The last gear of a mini servo turns the output shaft and must also end its travel. Heights are from the gear's underside.

- Driving pinion: 10 teeth, module 0.3, 20 degrees, profile shift +0.5, centre 6.75 mm away, teeth from -0.3 to 3.1 mm; reduction 3.4:1.
- Shaft: 4.02 mm shank, 4.35 long, with a flat 1.6 mm from the axis that faces away from the pinion at mid travel.
- A ball bearing sits on the shaft from 4.25 mm up. Its inner ring, 5.8 mm across, must be clamped; its outer ring must stay free.
- Plastic stops in the cover, 95 degrees each way from the flat's mid-travel direction, at radii 4.05 to 5.45 and heights 3.15 to 4.35. Their faces run 0.55 mm beside a radius.
- Room: 11 mm across; a wheel lies 0.3 mm below.
- Stall: 0.343 N m.
- 50,000 a year.

Stall puts 0.343 N m / 4.79 mm, the base radius, or 72 N on the teeth. Toughened 42CrMo4 with a 2.9 mm face carries it. The gear has 34 unshifted teeth, because the pinion's own shift already fills the 6.75 mm centres.

Over 190 degrees of travel, the teeth opposite the pinion never mesh. Two of them run on upward as a stop lug, so it is solid with the gear. It is milled 1.1 mm wide, to land flat on stops set 0.55 mm off the radius. It reaches 5.3 mm out and 4.15 up, and meets each stop over about 1.2 mm². A 1.6 mm radius blends it into the hub. The hob then runs through gear and lug alike.

The hub is 5.8 mm across and 4.25 high, so it bears on the inner ring only. The broached 4 mm bore has a flat that clocks the gear to the shaft, and is 0.02 mm tight on the shank. A cone at its upper end leads the shank in.

CAD program (FreeCAD, mm):

```python
"""Output gear, its underside at z = 0. Two of the teeth that never mesh run on upward as the stop lug.

DECK_TOP, LUG_TOP and the names that end in _Z are heights from the servo's underside, 22.75 mm below the gear's.
"""

import math
import FreeCAD as App
import Part
from FreeCAD import Vector

DECK_TOP = 18.6
MODULE = 0.3  # the finest hob, for all four stages
PRESSURE_ANGLE, BACKLASH, ROOT_R = 20, 0.01, 0.09
WHEEL_BACKLASH = 0.02  # wheels and output gear are thinned more than the pinions, for the scatter of the moulded centres
OUTPUT_TEETH = 34
OUTPUT_SHIFT = 0
WHEEL_D = 10.8
WHEEL_FACE, OUTPUT_FACE = {1: 0.6, 2: 0.8, 3: 1.3}, 2.9
WHEEL_GAP = {1: 0.45, 2: 0.5, 3: 0.3}  # above each wheel; 0.15 or more is left with all floats and tilts taken up
CASE_GAP = 0.2
WHEEL_Z = {n: DECK_TOP + CASE_GAP + sum(WHEEL_FACE[k] + WHEEL_GAP[k] for k in range(1, n)) for n in WHEEL_FACE}
OUTPUT_Z = WHEEL_Z[3] + WHEEL_FACE[3] + WHEEL_GAP[3]
CHAMFER = 0.15
UPPER_BEARING_Z = 27
RING_RELIEF = 0.1
OUTPUT_BORE, HUB_D, HUB_LENGTH = 4, 5.8, UPPER_BEARING_Z - OUTPUT_Z  # the hub clamps the bearing's inner ring
SHANK_FLAT = 1.6
LUG_WIDTH = 1.1
LUG_REACH = 5.3
LUG_ROOT_R = 1.6
LUG_TOP = UPPER_BEARING_Z - RING_RELIEF


def polar(radius, angle):
    return Vector(radius * math.cos(angle), radius * math.sin(angle), 0)


def line(start, end):
    return Part.LineSegment(start, end).toShape()


def arc(start, middle, end):
    return Part.Arc(start, middle, end).toShape()


def radius_arc(start, end, radius):
    """The short arc from start to end that bulges to the left."""
    chord = end - start
    sagitta = radius - math.sqrt(radius ** 2 - (chord.Length / 2) ** 2)
    left = Vector(-chord.y, chord.x, 0).normalize()
    return arc(start, (start + end) * 0.5 + left * sagitta, end)


def spline(points):
    curve = Part.BSplineCurve()
    curve.interpolate(points)
    return curve.toShape()


def gear_outline(teeth, shift, tip_d, backlash=BACKLASH):
    """Involute spur gear, with a tooth on +X."""
    pressure, pitch_r = math.radians(PRESSURE_ANGLE), MODULE * teeth / 2
    base_r, root_r, tip_r = pitch_r * math.cos(pressure), pitch_r - MODULE * (1.25 - shift), tip_d / 2
    thickness = MODULE * (math.pi / 2 + 2 * shift * math.tan(pressure)) - backlash

    def half_tooth(radius):
        roll = math.acos(min(base_r / radius, 1))
        return thickness / (2 * pitch_r) + math.tan(pressure) - pressure - math.tan(roll) + roll

    fillet_top = root_r + ROOT_R
    start_r = max(base_r, fillet_top)
    radii = [start_r + (tip_r - start_r) * (k / 4) ** 1.5 for k in range(5)]
    step, neck = 2 * math.pi / teeth, half_tooth(fillet_top)
    foot = neck + ROOT_R / root_r
    edges = []
    for middle in (k * step for k in range(teeth)):
        rising = [polar(r, middle - half_tooth(r)) for r in radii]
        falling = [polar(r, middle + half_tooth(r)) for r in reversed(radii)]
        edges.append(radius_arc(polar(root_r, middle - foot), polar(fillet_top, middle - neck), ROOT_R))
        if fillet_top < base_r:
            edges.append(line(polar(fillet_top, middle - neck), rising[0]))
        edges.append(spline(rising))
        edges.append(arc(rising[-1], polar(tip_r, middle), falling[0]))
        edges.append(spline(falling))
        if fillet_top < base_r:
            edges.append(line(falling[-1], polar(fillet_top, middle + neck)))
        edges.append(radius_arc(polar(fillet_top, middle + neck), polar(root_r, middle + foot), ROOT_R))
        edges.append(arc(polar(root_r, middle + foot), polar(root_r, middle + step / 2), polar(root_r, middle + step - foot)))
    return Part.Face(Part.Wire(edges))


def lug_outline():
    """The hub with an arm along +X, filleted where they meet."""
    hub_r, half_width = HUB_D / 2, LUG_WIDTH / 2
    centre_y = half_width + LUG_ROOT_R
    centre_x = math.sqrt((hub_r + LUG_ROOT_R) ** 2 - centre_y ** 2)
    on_hub = Vector(centre_x, centre_y, 0) * (hub_r / (hub_r + LUG_ROOT_R))
    on_side = Vector(centre_x, half_width, 0)
    tip = Vector(math.sqrt(LUG_REACH ** 2 - half_width ** 2), half_width, 0)
    low_hub, low_side, low_tip = [Vector(p.x, -p.y, 0) for p in (on_hub, on_side, tip)]
    return Part.Face(Part.Wire([
        arc(low_tip, Vector(LUG_REACH, 0, 0), tip),
        line(tip, on_side),
        radius_arc(on_side, on_hub, LUG_ROOT_R),
        arc(on_hub, Vector(-hub_r, 0, 0), low_hub),
        radius_arc(low_hub, low_side, LUG_ROOT_R),
        line(low_side, low_tip),
    ]))


def flatted(d, flat):
    """A circle with one flat, which faces +X."""
    half_chord = math.sqrt((d / 2) ** 2 - flat ** 2)
    top, bottom = Vector(flat, half_chord, 0), Vector(flat, -half_chord, 0)
    return Part.Face(Part.Wire([arc(top, Vector(-d / 2, 0, 0), bottom), line(bottom, top)]))


teeth, half_pitch = gear_outline(OUTPUT_TEETH, OUTPUT_SHIFT, WHEEL_D, WHEEL_BACKLASH), 180 / OUTPUT_TEETH
teeth.rotate(Vector(0, 0, 0), Vector(0, 0, 1), half_pitch)
gear = teeth.extrude(Vector(0, 0, OUTPUT_FACE))

lug = lug_outline().common(teeth).Faces[0].extrude(Vector(0, 0, LUG_TOP - OUTPUT_Z - OUTPUT_FACE))
lug.translate(Vector(0, 0, OUTPUT_FACE))
gear = gear.fuse(lug).removeSplitter()
gear = gear.fuse(Part.makeCylinder(HUB_D / 2, HUB_LENGTH)).removeSplitter()

gear = gear.cut(flatted(OUTPUT_BORE, SHANK_FLAT).extrude(Vector(0, 0, HUB_LENGTH)))
mouth_r = OUTPUT_BORE / 2 + CHAMFER
gear = gear.cut(Part.makeCone(0, mouth_r, mouth_r, Vector(0, 0, HUB_LENGTH - mouth_r)))

result = gear.removeSplitter()
Part.show(result)
```
